- Driven wheel of a toy robot, carrying a separate rubber tyre.
- Tyre: 27.8 mm bore, 5.1 mm wide, 32 mm outside before it is stretched on. It is pushed on from the gearbox side and must stay on when a child picks at it.
- Axle: 2.0 mm steel, knurled over 6 mm.
- Datum: the gearbox's cover. The tyre's middle runs 5.6 mm from it; a fixed bearing post stands 9.3 mm from it.
- Loads: up to 1.7 N of weight; 0.066 N m when the motor stalls, 0.02 N m running, at 143 rpm.
- Indoor floors.
- 200,000 a year.

Torque reaches the wheel only through its bore: 0.066 N m on a 1 mm radius is 66 N at the surface. I make the hub the full 7 mm wide and press its 1.94 mm bore onto the knurl. Acetal creeps, so the press loses part of its grip in time; the knurl's teeth, sunk into the bore, still carry the torque. Over 6 mm of knurl, or 38 mm², 66 N is 1.8 MPa of shear, which acetal bears easily.

The tyre lies in a groove 5.1 mm wide on a 28.4 mm rim, so it is stretched by 2 %. The outer flange stands 0.9 mm above the groove and stops the tyre as it is pushed on. The bead on the gearbox side is only 0.5 mm high with a sloped lead-in; the tyre has to stretch by 6 % to pass it, which is easy on a fixture. It is easy for a child's fingers too: in a rubber of about 4 MPa, with a section of 5.1 x 2.1 mm, it takes only some 2.5 N. So the tyre as drawn doesn't stay on when a child picks at it. The gearbox's cover, 3 mm from its side, stands beside the front of the tyre only and ends 5 mm above the floor; down there, where fingers reach the tyre, nothing stops it. It can't come free of the robot, because the axle runs through it and is held on both sides, but it can leave the rim and jam the wheel. A higher bead is no cure: even at the flange's 0.9 mm the tyre passes with 9 % of stretch and under 4 N. The tyre must be glued into its groove all round: primer on acetal and rubber, then thin cyanoacrylate run in under the tyre's edges. How well that bond holds is still to be tried, by pulling at the tyre on glued samples.

Hub and rim are joined by a 1.4 mm web at the outer side, with rounded roots and five ribs of about 1 mm. A solid wheel would sink and go out of round. The groove is an undercut, so two slides form it.

The model, in CadQuery:

```python
"""Wheel. z runs along the axle, away from the gearbox; z = 0 is the wheel's inner face, 2.1 mm from the gearbox's cover."""

import math
import cadquery as cq

DRAFT = 0.7  # degrees on bosses and ribs
COVE = 0.7
PIN_TIGHT = 1.94
RIM_D = 28.4
WHEEL_WIDE = 7
TYRE_FROM = 0.9
TYRE_TO = 6


def slope(length, draft=DRAFT):
    return abs(length) * math.tan(math.radians(draft))


def rib(us, wide, start, end):
    """A rib along x from start up to end; it widens on the way by the draft."""
    long, grow = us[1] - us[0], 2 * slope(end - start)
    return (
        cq.Workplane("XY", origin=((us[0] + us[1]) / 2, 0, start))
        .rect(long, wide)
        .workplane(offset=end - start)
        .rect(long + grow, wide + grow)
        .loft(ruled=True)
    )


r, w = RIM_D / 2, WHEEL_WIDE
section = [
    (PIN_TIGHT / 2 + 0.3, 0), (2.6, 0), (2.7, w - 1.4), (r - 1.35, w - 1.4), (r - 1.25, 0), (r, 0), (r + 0.5, 0.4), (r + 0.5, TYRE_FROM), (r, TYRE_FROM),
    (r, TYRE_TO), (r + 0.9, TYRE_TO), (r + 0.9, w), (PIN_TIGHT / 2, w), (PIN_TIGHT / 2, 0.3),
]
wheel = (
    cq.Workplane("XZ")
    .polyline(section)
    .close()
    .revolve(360, (0, 0), (0, 1))
    .edges(cq.selectors.BoxSelector((-r, -r, w - 1.5), (r, r, w - 1.3), boundingbox=True))
    .fillet(COVE)  # the web's roots
)

spoke = rib((2, r - 0.8), 0.95, 2.8, w - 1)
for k in range(5):
    wheel = wheel.union(spoke.rotate((0, 0, 0), (0, 0, 1), 72 * k))

result = wheel
```
